- Closes the rear end of a buoyancy tube on an underwater vehicle.
- Tube: ABS, 76 mm bore, 2 mm wall. Datum: its end face, with which the plug should lie flush.
- A rigid foam core fills the tube from 12 mm inside the end.
- Three M2 x 6 countersunk screws come in through the tube's wall, 6 mm from the end and 120° apart.
- Water presses on the end with 15 bar, or 6.8 kN in all.
- It stays closed for life, in fresh water and the sea.
- 200 a year.

The foam can carry the 6.8 kN if the plug lies flat on it, since the pressure on the core is then only the water's own 1.5 MPa. So the plug fills the whole 12 mm between the tube's end and the core, with a flat inner face.

ABS is chosen to match the tube, so that solvent cement joins the two. The plug is 75.8 mm across, which leaves 0.1 mm all round for the cement. A 1 mm chamfer leads it in.

The outer face has a recess 58 mm across and 5 mm deep, above a 7 mm floor. The rim left around it is almost 9 mm thick. Three M2 threads, 5 mm deep, enter at its foot and end before they come under the recess. The screws hold the plug in place while the cement sets and back it up afterwards.

It is a plain round part, turned from bar.

The model, in OpenSCAD:

```openscad
// Float plug.

$fn = 192;

THIRDS = [0, 120, 240];
PITCH = 0.4;  // pitch of the M2 thread
BOND = 0.2;  // play of a bonded spigot
FLOAT_D = 80;
FLOAT_WALL = 2;
FLOAT_SPIGOT = 12;
FLOAT_BORE = FLOAT_D - 2 * FLOAT_WALL;
PLUG_RECESS = 5;

recess_r = 29;
edge = 1;  // chamfer of the recess's mouth and the spigot's end

// A drilled hole along +z; depth is to the drill's tip, and thread the length that is tapped to d.
module bore(d, depth, thread) {
    r = (d - PITCH) / 2;
    rotate_extrude()
        polygon([
            [0, 0],
            [d / 2, 0],
            [d / 2, thread],
            [r, thread],
            [r, depth - 0.6 * r],
            [0, depth]
        ]);
}

// Places a hole at radius r and height z, pointing at the axis.
module radial(r, angle, z) {
    rotate([0, 0, angle])
        translate([r, 0, z])
            rotate([0, -90, 0])
                children();
}

module float_end_bores() {
    for (a = THIRDS)
        radial(FLOAT_BORE / 2, a, -FLOAT_SPIGOT / 2)
            bore(d = 2, depth = 6.5, thread = 5);
}

module float_plug() {
    spigot = (FLOAT_BORE - BOND) / 2;
    difference() {
        rotate_extrude()
            polygon([
                [0, -PLUG_RECESS],
                [recess_r, -PLUG_RECESS],
                [recess_r, -edge],
                [recess_r + edge, 0],
                [spigot, 0],
                [spigot, -FLOAT_SPIGOT + edge],
                [spigot - edge, -FLOAT_SPIGOT],
                [0, -FLOAT_SPIGOT]
            ]);
        float_end_bores();
    }
}

float_plug();
```
